Under a quadcopter's nose hangs a camera that the user tilts by hand from level to straight down. This piece is the body round it. The datum is the tilt axis, with y rearward and z up.

- Nose floor above: underside at z = 20, 1.3 thick, 1.9 mm holes at x ±9.6, y = 10, and a 16 x 10 opening centred at y = 20 for leads and warm air.
- Base plate below: top at z = -3.3, 28.6 wide, from y = -8 to 29. It rises to z = 12 under those same holes, and is fixed there too. It holds the lower half of the tilt bearings.
- Lens case: 11.6 mm drum, 10.8 wide; 3.0 mm trunnions out to x ±7.6; 10.2 mm barrel, 9 long. A rubber ring at each end needs a face at x ±6.2.
- Wi-Fi board: 25 x 1 x 21.8, upright at y = 19, giving off 1 W.

The housing must stop the lens when level. 50,000 a year.

I mould it in ABS as a box with 1.2 mm walls, open at the bottom, so everything inside goes in from below before the base shuts it.

Two cheeks hang from the roof to the tilt axis, with inner faces at x ±6.2. Each ends in the upper half of a 3.2 mm bearing. Splitting the bearing there lets the lens case drop in whole, and needs no slide. A rib in front, 5.12 mm above the axis, meets the barrel when it is level. The front wall has an arch for it to look through.

Two columns take both sets of screws. Their 1.35 mm holes go right through, 8 mm long. A 1.7 x 5 screw enters from the nose and another from the base, and their tips stay about half a millimetre apart.

Paired ribs hold the board's top edge. Beside it, four slots in each side run up from the rim, so the core forms them, and the warm air leaves through a matching opening in the roof.

CAD program (FreeCAD, mm):

```python
"""Camera housing, drawn in its place on the aircraft: the tilt axis is at y = -65, z = 20."""

import math
import FreeCAD as App
import Part
from FreeCAD import Vector

THIN = 1.2
RIB = 1.0
DRAFT = 0.6
PLAY = 0.1
RUN = 0.2
PILOT_D = 1.35
BOSS_D = 3.8
NOSE_FLOOR = 40
CAMERA = [(14.3, -73, 1.6), (14.3, -36, 1.6)]
CAMERA_FLOOR = 15.5
ARCH_R, ARCH_Z = 5.6, 21.3
TILT_Y, TILT_Z = -65, 20
DRUM_W = 10.8
BARREL_R = 5.1
TRUNNION_D = 3
O_RING_GAP = 0.8
CAMERA_SCREW, CAMERA_CUP_TOP = (9.6, -55), 32
WIFI, WIFI_Y = (25, 1.0, 21.8), -46
WIFI_WAY = (0, -45, 16, 10)  # x, y, width, length of the way up into the nose, for leads and warm air
CAMERA_VENT_W = 1.5
CAMERA_VENT_PITCH = 3
SIDE_VENTS = 4
SIDE_VENT_H = 15


def tan(degrees):
    return math.tan(math.radians(degrees))


def flipped(corners):
    return [(-c[0], *c[1:]) for c in corners]


def both_sides(half):
    return [*half, *flipped([c for c in half[::-1] if c[0]])]


def oblong(x, y, length, width, radius=0):
    return [(x + i * length / 2, y + j * width / 2, radius) for i, j in ((-1, -1), (1, -1), (1, 1), (-1, 1))]


def sketch(corners, z=0.0, inset=0.0):
    """A level face through corners (x, y, radius), drawn in all round by inset."""
    if sum(a[0] * b[1] - a[1] * b[0] for a, b in zip(corners, corners[1:] + corners[:1])) < 0:
        corners = corners[::-1]
    points, bends, edges = [Vector(c[0], c[1], z) for c in corners], [], []
    for k, corner in enumerate(corners):
        a = (points[k] - points[k - 1]).normalize()
        b = (points[(k + 1) % len(points)] - points[k]).normalize()
        half = math.atan2(a.cross(b).z, a.dot(b)) / 2
        inward = Vector(0, 0, 1).cross(a + b).normalize()
        point = points[k] + inward * (inset / math.cos(half))
        radius = max(corner[2] - inset, 0.3) if corner[2] else 0
        reach = radius * math.tan(half)
        bends.append((point - a * reach, point + inward * (radius * (1 / math.cos(half) - 1)), point + b * reach, radius))
    for (start, middle, end, radius), after in zip(bends, bends[1:] + bends[:1]):
        if radius:
            edges.append(Part.Arc(start, middle, end).toShape())
        if (after[0] - end).Length > 1e-6:
            edges.append(Part.LineSegment(end, after[0]).toShape())
    return Part.Face(Part.Wire(edges))


def drafted(corners, tip, root, inset=0.0, lean=DRAFT):
    """A pad, rib or pocket that has its outline at the height tip and widens toward root."""
    ends = [sketch(corners, tip, inset), sketch(corners, root, inset - abs(root - tip) * tan(lean))]
    return Part.makeLoft([end.OuterWire for end in ends], True, True)


def boss(spots, tip, root, d, lean=DRAFT):
    """Round bosses that are d across at the height tip and widen upward to root."""
    height = root - tip
    return [Part.makeCone(d / 2, d / 2 + height * tan(lean), height, Vector(x, y, tip)) for x, y in spots]


def straight(spots, z0, z1, d):
    """Pin holes and seats, which have no draft."""
    return [Part.makeCylinder(d / 2, z1 - z0, Vector(x, y, z0)) for x, y in spots]


def hand(corners, side):
    return corners if side > 0 else flipped(corners)


CHEEK_X = DRUM_W / 2 + O_RING_GAP + THIN / 2


def camera_arch():
    y = CAMERA[0][1] - 1
    left, right = Vector(-ARCH_R, y, ARCH_Z), Vector(ARCH_R, y, ARCH_Z)
    low_left, low_right = Vector(-ARCH_R - 0.15, y, CAMERA_FLOOR), Vector(ARCH_R + 0.15, y, CAMERA_FLOOR)
    outline = Part.Wire([
        Part.LineSegment(left, low_left).toShape(),
        Part.LineSegment(low_left, low_right).toShape(),
        Part.LineSegment(low_right, right).toShape(),
        Part.Arc(right, Vector(0, y, ARCH_Z + ARCH_R), left).toShape(),
    ])
    return Part.Face(outline).extrude(Vector(0, 2.45, 0))


def camera_vents():
    """Slots in both sides of the housing, abreast of the Wi-Fi board."""
    slots = []
    for k in range(SIDE_VENTS):
        slot = oblong(CAMERA[0][0] - 0.8, WIFI_WAY[1] + (k - (SIDE_VENTS - 1) / 2) * CAMERA_VENT_PITCH, 2.6, CAMERA_VENT_W - 0.2)
        for side in (1, -1):
            slots.append(drafted(hand(slot, side), CAMERA_FLOOR + THIN + SIDE_VENT_H, CAMERA_FLOOR))
    return slots


def trunnion_bore():
    length = 2 * CHEEK_X + 2
    return Part.makeCylinder((TRUNNION_D + RUN) / 2, length, Vector(length / 2, TILT_Y, TILT_Z), Vector(-1, 0, 0))


def wifi_slots(x, tip, root):
    """Two pairs of ribs that hold an edge of the Wi-Fi board."""
    ribs = []
    for face in (1, -1):
        rib = oblong(x, WIFI_Y + face * ((WIFI[1] + RIB) / 2 + PLAY), 2.2, RIB)
        ribs += [drafted(rib, tip, root), drafted(flipped(rib), tip, root)]
    return ribs


def make_camera_housing():
    plan, rim, roof = both_sides(CAMERA), CAMERA_FLOOR + THIN, NOSE_FLOOR - THIN
    lean, columns = (NOSE_FLOOR - rim) * tan(DRAFT), both_sides([CAMERA_SCREW])

    housing = drafted(plan, NOSE_FLOOR, rim, lean)
    housing = housing.cut(drafted(plan, roof, rim, lean + THIN))
    housing = housing.cut([camera_arch(), *camera_vents()])

    inside = boss(columns, CAMERA_CUP_TOP, roof + 0.5, BOSS_D)
    for side in (1, -1):
        inside.append(drafted(oblong(side * CHEEK_X, TILT_Y - 1.5, THIN, 11), TILT_Z, roof + 0.5))
    inside += wifi_slots(12.3, roof - 3.5, roof + 0.5)
    inside.append(drafted(oblong(0, TILT_Y - 5.7, RIB, 2.4), TILT_Z + BARREL_R + 0.02, roof + 0.5))  # stops the lens when level
    housing = housing.multiFuse(inside).removeSplitter()

    way = sketch(oblong(*WIFI_WAY, 1.5), roof - 0.5).extrude(Vector(0, 0, THIN + 1))
    return housing.cut([trunnion_bore(), *straight(columns, CAMERA_CUP_TOP, NOSE_FLOOR, PILOT_D), way])


result = make_camera_housing()
Part.show(result)
```
